To drop its catch, a drone draws this part out of the steel eye of a fabric tether. Positions are along its axis from the eye's middle, positive towards the servo.
- It runs in PTFE-lined bushes with a 6 mm bore, at -11 to -5, 5 to 11 and 17 to 23 mm.
- The eye, of 3 mm wire, hangs anywhere between -5 and 5 mm, and must drop free when the pin is drawn.
- The servo's rod has an M3 male thread 5 mm long. It pulls by 18 mm, and its case starts at 42 mm.
- Load across it: 600 N in a snatch, 245 N while it is drawn.
- It must go back into the far bush by itself each time the net is reloaded.
- Rain and dew, without grease.
- 40 a year.

The bushes' middles are 16 mm apart, so a snatch bends the pin with 600 × 16 / 4 = 2,400 N mm. At 5.95 mm diameter that is 116 MPa. While it is drawn, it is held from one side only, and 245 × 11.5 = 2,800 N mm makes 136 MPa. Stainless 303 yields at about 240 MPa and needs no coating against rain.

Travel fixes the length of 35 mm. Closed, the pin reaches from -12 to 23 mm, through all three bushes. Drawn by 18 mm, its tip stands at 6 mm, 1 mm clear of the eye's space, and its other end stops 1 mm short of the servo's case.

Both ends are turned on bright bar, and the pin is then ground to 5.95 mm. That gives it 0.05 mm of play in the bushes and a smooth face for the PTFE. A 0.8 mm chamfer on the tip finds the far bush again. The other end has an M3 thread for the servo's rod.

CAD program (build123d, mm):

```python
"""Release pin. Along z from its tip; the servo's rod screws into the other end."""

import math
from build123d import *

DRILL_POINT = 140
PIN_D = 5.95
PIN_L = 35
PIN_THREAD_L = 6


def drilled(diameter, depth, angle=DRILL_POINT):
    """A drilled hole from z = 0 down, with the drill's point."""
    with BuildPart() as hole:
        with BuildSketch(Plane.XZ):
            Polygon((0, 0), (0, -depth - diameter / 2 / math.tan(math.radians(angle / 2))), (diameter / 2, -depth), (diameter / 2, 0), align=None)
        revolve(axis=Axis.Z)
    return hole.part


def turned(profile):
    """A round piece from its half section, as (radius, z)."""
    with BuildPart() as part:
        with BuildSketch(Plane.XZ):
            Polygon(*profile, align=None)
        revolve(axis=Axis.Z)
    return part.part


r = PIN_D / 2
with BuildPart() as pin:
    add(turned([(0, 0), (r - 0.8, 0), (r, 0.8), (r, PIN_L - 0.3), (r - 0.3, PIN_L), (0, PIN_L)]))
    with Locations((0, 0, PIN_L)):
        add(drilled(3, PIN_THREAD_L + 3), mode=Mode.SUBTRACT)

result = pin.part
```
